At the end of a foot pump's hose is a head that grips tyre valves. This is its outer body, held in the hand. Datum: the front face, z going back, x along the row of ports, in mm.

- Valve stems enter at x = +6.5 (7.7 across) and x = -6.5 (6 across).
- Inside, from z = 2, sit a rubber block and a core behind it, both oblong, 26.6 x 12.6 with round ends. The core slides 1.4 along z.
- The core's hose neck, 10 wide, leaves on the +x side from z = 16 back.
- A lever 12.6 wide turns on a 4 mm rivet across the head at z = 30.5. It points backward when shut and swings 90° toward -x. The rivet's grip is 18.
- Squeezing the rubber pulls the rivet backward; allow 400 N.
- Rubber, core and lever must go in from one side. Wet hands.
- 50,000 a year.

Everything goes in from behind, so the shell is a cup, open at the back and moulded in PA6-GF30. Round the 26.6 x 12.6 mm contents, walls of about 2 mm make it 31 x 17 mm outside. The inside widens backward by half a degree, which frees the mould's core.

The ports are 9.7 and 8 mm, 1 mm clear of the stems all round. The front wall is only 1.2 mm thick at its edge, but a round rim at each port brings it to 2 mm where the rubber presses.

Two slots are open to the back. The one for the hose neck starts at z = 12, well ahead of the neck, so the core can slide. The other lets the lever swing.

Round bosses bring the width at the rivet to 18 mm and each cheek to 2.4 mm. Half of 400 N on 4 x 2.4 mm is 21 MPa. Three shallow grooves on each face help wet fingers.

The part in OpenSCAD (millimetres):

```openscad
// Head shell.

$fn = 96;

HEAD_W = 31;
HEAD_T = 17;
HEAD_WALL = 2;
HEAD_PIN = 30.5;
PORT_X = 6.5;
RIVET_D = 4;
BOSS_H = 0.5;
FINGER_GROOVES = [3.5, 7, 10.5];
SCHRADER = 7.7;  // valve stems: Schrader 8V1 and Presta
PRESTA = 6;
PORTS = [[PORT_X, SCHRADER], [-PORT_X, PRESTA]];
SEAT_AT = 11;
CAM_OPEN = 4;
SPIGOT_NECK = 10;
INNER = [HEAD_W - 2 * HEAD_WALL - 0.4, HEAD_T - 2 * HEAD_WALL - 0.4];
x = HEAD_W / 2 + 1;
eps = 0.01;

module slot(y, z) {
    rotate([90, 0, 90])
        linear_extrude(x)
            polygon([[-y, z], [y, z], [y + (42 - z) / 100, 42], [-y - (42 - z) / 100, 42]]);
}

module head_room() {
    r = (INNER[1] + 0.1) / 2;
    hull()
        for (side = [-1, 1])
            translate([side * (INNER[0] - INNER[1]) / 2, 0, HEAD_WALL])
                cylinder(h = 40, r1 = r, r2 = r + 40 * tan(0.5));

    // slots for the spigot and the lever
    slot(SPIGOT_NECK / 2 + 0.15, SEAT_AT + 1);
    mirror([1, 0, 0])
        slot(INNER[1] / 2 + 0.15, HEAD_PIN - CAM_OPEN);
}

// Slot-shaped body with a rounded bottom edge
module body() {
    h = HEAD_PIN + 7;
    fillet = 1;
    hull()
        for (side = [-1, 1])
            translate([side * (HEAD_W - HEAD_T) / 2, 0, 0.8])
                rotate_extrude()
                    hull() {
                        square([HEAD_T / 2 - fillet, h]);
                        translate([0, fillet])
                            square([HEAD_T / 2, h - fillet]);
                        translate([HEAD_T / 2 - fillet, fillet])
                            circle(fillet);
                    }
}

// Front outline, with the two top corners rounded
module plan() {
    top = HEAD_PIN + 6.3;
    fillet = 6;
    slope = atan2(top - 24, x - 5);
    hull() {
        translate([-x, 0])
            square([2 * x, 24]);
        for (side = [-1, 1])
            translate([side * (5 - fillet * tan(slope / 2)), top - fillet])
                circle(fillet);
    }
}

// The outline narrows from the middle towards the front and back
module tapered_plan() {
    hull()
        for (y = [-HEAD_T, 0, HEAD_T])
            translate([0, y, 0])
                rotate([90, 0, 0])
                    linear_extrude(eps, center = true)
                        offset(delta = -abs(y) * tan(0.6))
                            plan();
}

module bosses() {
    translate([0, 0, HEAD_PIN])
        rotate([90, 0, 0])
            rotate_extrude()
                polygon([
                    [0, -HEAD_T / 2 - BOSS_H],
                    [4.8, -HEAD_T / 2 - BOSS_H],
                    [5.5, -HEAD_T / 2],
                    [5.5, HEAD_T / 2],
                    [4.8, HEAD_T / 2 + BOSS_H],
                    [0, HEAD_T / 2 + BOSS_H]
                ]);
}

module rivet() {
    translate([0, 0, HEAD_PIN])
        rotate([90, 0, 0])
            cylinder(h = 2 * HEAD_T, r = RIVET_D / 2 + 0.05, center = true);
}

module grooves() {
    for (y = [-HEAD_T / 2, HEAD_T / 2], z = FINGER_GROOVES)
        translate([0, y, z])
            cube([12, 1.4, 1.8], center = true);
}

difference() {
    union() {
        intersection() {
            union() {
                body();
                for (port_x = [-PORT_X, PORT_X])  // a round rim at each port
                    translate([port_x, 0, -eps])
                        cylinder(h = HEAD_WALL + eps, r = 7.3);
            }
            tapered_plan();
        }
        bosses();
    }
    rivet();
    grooves();
    head_room();
    for (port = PORTS)
        translate([port[0], 0, 0])
            cylinder(h = 2 * (HEAD_WALL + 1), r = port[1] / 2 + 1, center = true);
}
```
